- Job: the fixed ring of a robot joint. It ties the arm link to the gear and holds the motor's stator and the rotor's front bearing.
- Datum: the face on the gear's brim; rearward is plus.
- Gear: brim bore 61 mm, 2.7 mm deep. Twelve M3 threads on a 72 mm circle, at 15° and every 30°, start at -10.5 mm. Ahead of the brim lies a flexing sleeve of 42 mm bore, which moves 0.22 mm inward.
- Arm link: bore 80 mm, twelve radial M3 screws every 30° at +6.5 mm.
- Stator: 60 mm diameter, +6.5 to +16.5 mm; windings stand out 4.5 mm at each end.
- Bearing 37 mm outside, -9 to -2 mm; shaft seal 35 x 4 mm ahead of it.
- Brake housing: seats at +21.5 mm with a 64 mm spigot, 4.5 mm long; four M3 screws on 72 mm at 30° and every 90°; a 2 mm dowel at 36.5°.
- Load: 54 N m. Number: 1,500 a year.

The link's twelve screws each take 54 / (0.04 x 12) = 113 N in shear. Their threads are cut straight into the body, so it is aluminium 7075, turned from both ends, drilled and anodised. The threads are 6 mm deep, and about 2 mm of wall remains between the drill's point and the stator's bore.

Bearing and seal sit in a hub that reaches 14.5 mm forward, inside the gear's sleeve. At 40.5 mm diameter it clears the sleeve by 0.75 mm a side at rest, and by 0.53 mm where the sleeve flexes inward. The bearing rests on a lip of 33.6 mm bore, and a snap ring groove holds it from behind. The groove lies within the 2.5 mm web, where the metal is thickest.

The stator is bonded in a 60.05 mm bore against a shoulder. The gear's screws have counterbores 13 mm deep. Their heads sit 8.5 mm above the datum, so M3 x 25 screws reach 6 mm into the threads.

CAD program (CadQuery, mm):

```python
"""Motor housing."""

import math
import cadquery as cq

BODY_D = 80
FLANGE_H = 7
SPLINE_H = 4
NECK_H = 7
RING_H = 7.5  # each half of the output bearing's outer ring
BRIM_H = 3
MOTOR_H = 21.5
SEAM = 0.2
RADIAL_COUNT, RADIAL_AT = 12, 6.5  # M3 threads for the fixed link, above the motor housing's face
RADIAL_DEPTH, RADIAL_MOUTH = 6, 4
SPLINE_Z = FLANGE_H
NECK_Z = SPLINE_Z + SPLINE_H
RING_Z = NECK_Z + NECK_H
SPLIT_Z = RING_Z + RING_H
BRIM_Z = SPLIT_Z + RING_H
MOTOR_Z = BRIM_Z + BRIM_H
EDGE = 0.3  # broken edges and lead-ins
REGISTER_PLAY = 0.01  # the pilot that enters the gear's brim
SEAT_PRESS = 0.02  # the front bearing's outer ring
GLUE_PLAY = 0.05
PITCH = {2: 0.4, 2.5: 0.45, 3: 0.5}
CLEARANCE = {2: 2.4, 2.5: 2.9, 3: 3.4}
COUNTERBORE = {2.5: 5, 3: 6}
RUN_OUT = 3  # pitches of plain hole under a blind thread
SCREW_CIRCLE = 72  # all screws that hold the housings together
HOUSING_SCREWS = [15 + 30 * k for k in range(RADIAL_COUNT)]  # between the radial threads
HOUSING_SCREW_SEAT = 8.5  # above the motor housing's face
BRAKE_SCREWS = [30 + 90 * k for k in range(4)]
THREAD_DEPTH = 7  # in the housings' end faces
DOWEL_D = 2
DOWEL_L = 6
LOWER_DOWEL = 36.5
BRIM_BORE = 61
STATOR_D = 60
STATOR_AT = 6.5  # above the motor housing's face
FRONT_BEARING = (25, 37, 7, 3.2, 17)
SHAFT_SEAL = (28, 35, 4)
WEB_UNDER, WEB_OVER = 2, 0.5
HUB_D, HUB_L = 40.5, 14.5
HUB_LIP_D, HUB_LIP_H = 33.6, 1.2
WINDING_ROOM_D = 58.4
JOINT_PILOT_D, JOINT_PILOT_H = 64, 4.5  # it guides the brake housing before the brake's disc meets its hub on the rotor
SNAP_GROOVE_D, SNAP_GROOVE_W = 38.2, 1.3  # for a snap ring SB 37; ring and bearing come out through the stator's bore
FRONT_SEAT_D = FRONT_BEARING[1] - SEAT_PRESS
SNAP_Z = MOTOR_Z - WEB_UNDER
FRONT_BEARING_Z = SNAP_Z - FRONT_BEARING[2]
SHAFT_SEAL_Z = FRONT_BEARING_Z - HUB_LIP_H  # its back


def polar(diameter, angles):
    """Points (x, y) on a circle."""
    return [(diameter / 2 * math.cos(math.radians(a)), diameter / 2 * math.sin(math.radians(a))) for a in angles]


def turned(corners):
    """A turned piece. A corner is (diameter, height), with a chamfer, or a radius written negative, as its third size."""
    points = [(d / 2, z) for d, z, *_ in corners]
    half = cq.Sketch().polygon(points + points[:1])
    for d, z, size in (c for c in corners if len(c) == 3):
        half = half.reset().vertices(cq.selectors.NearestToPointSelector((d / 2, z, 0)))
        half = half.chamfer(size) if size > 0 else half.fillet(-size)
    return cq.Workplane("XZ").placeSketch(half.reset()).revolve(360, (0, 0, 0), (0, 1, 0))


def drill_point(d):
    return d / 2 / math.tan(math.radians(70))


def blind_thread(d, depth, mouth=None):
    """A tapped hole that goes down from z = 0: countersink, thread, run-out and the drill's point."""
    mouth, core, floor = mouth or d + 0.4, d - PITCH[d], -depth - RUN_OUT * PITCH[d]
    return turned([
        (0, 0), (mouth, 0), (d, (d - mouth) / 2), (d, -depth), (core, -depth), (core, floor), (0, floor - drill_point(core))])


def pin_hole(d, depth):
    """A reamed blind hole that goes down from z = 0."""
    core, floor = d - 0.2, -depth - 0.6
    return turned([
        (0, 0), (d + 0.4, 0), (d, -0.2), (d, -depth), (core, -depth), (core, floor), (0, floor - drill_point(core))])


MOTOR_HOUSING_OUTSIDE = [
    (HUB_D, -HUB_L, EDGE), (HUB_D, -WEB_UNDER), (BRIM_BORE - REGISTER_PLAY, -WEB_UNDER, EDGE), (BRIM_BORE - REGISTER_PLAY, 0),
    (BODY_D, 0, SEAM), (BODY_D, MOTOR_H, SEAM)]
MOTOR_HOUSING_INSIDE = [
    (JOINT_PILOT_D, MOTOR_H, EDGE), (JOINT_PILOT_D, MOTOR_H - JOINT_PILOT_H - EDGE),
    (STATOR_D + GLUE_PLAY, MOTOR_H - JOINT_PILOT_H - EDGE, EDGE), (STATOR_D + GLUE_PLAY, STATOR_AT),
    (WINDING_ROOM_D, STATOR_AT), (WINDING_ROOM_D, WEB_OVER, -0.8),
    (FRONT_SEAT_D, WEB_OVER, EDGE), (FRONT_SEAT_D, FRONT_BEARING_Z - MOTOR_Z), (HUB_LIP_D, FRONT_BEARING_Z - MOTOR_Z)]
SEAL_BORE = [(HUB_LIP_D, SHAFT_SEAL_Z - MOTOR_Z), (SHAFT_SEAL[1], SHAFT_SEAL_Z - MOTOR_Z), (SHAFT_SEAL[1], -HUB_L, 0.5)]

housing = turned(MOTOR_HOUSING_OUTSIDE + MOTOR_HOUSING_INSIDE + SEAL_BORE)

snap_groove = cq.Workplane("XY", origin=(0, 0, SNAP_Z - MOTOR_Z)).circle(SNAP_GROOVE_D / 2).extrude(SNAP_GROOVE_W)
housing = housing.cut(snap_groove)

housing = (
    housing.faces(">Z").workplane(origin=(0, 0, MOTOR_H))
    .pushPoints(polar(SCREW_CIRCLE, HOUSING_SCREWS))
    .cboreHole(CLEARANCE[3], COUNTERBORE[3], MOTOR_H - HOUSING_SCREW_SEAT)
)

brake_thread = blind_thread(3, THREAD_DEPTH)
for x, y in polar(SCREW_CIRCLE, BRAKE_SCREWS):
    housing = housing.cut(brake_thread.translate((x, y, MOTOR_H)))

for x, y in polar(SCREW_CIRCLE, [LOWER_DOWEL]):
    housing = housing.cut(pin_hole(DOWEL_D, DOWEL_L - 2).translate((x, y, MOTOR_H)))

radial_thread = (
    blind_thread(3, RADIAL_DEPTH, RADIAL_MOUTH)
    .rotate((0, 0, 0), (0, 1, 0), 90)
    .translate((BODY_D / 2, 0, RADIAL_AT))
)
for k in range(RADIAL_COUNT):
    housing = housing.cut(radial_thread.rotate((0, 0, 0), (0, 0, 1), 360 / RADIAL_COUNT * k))

result = housing
```
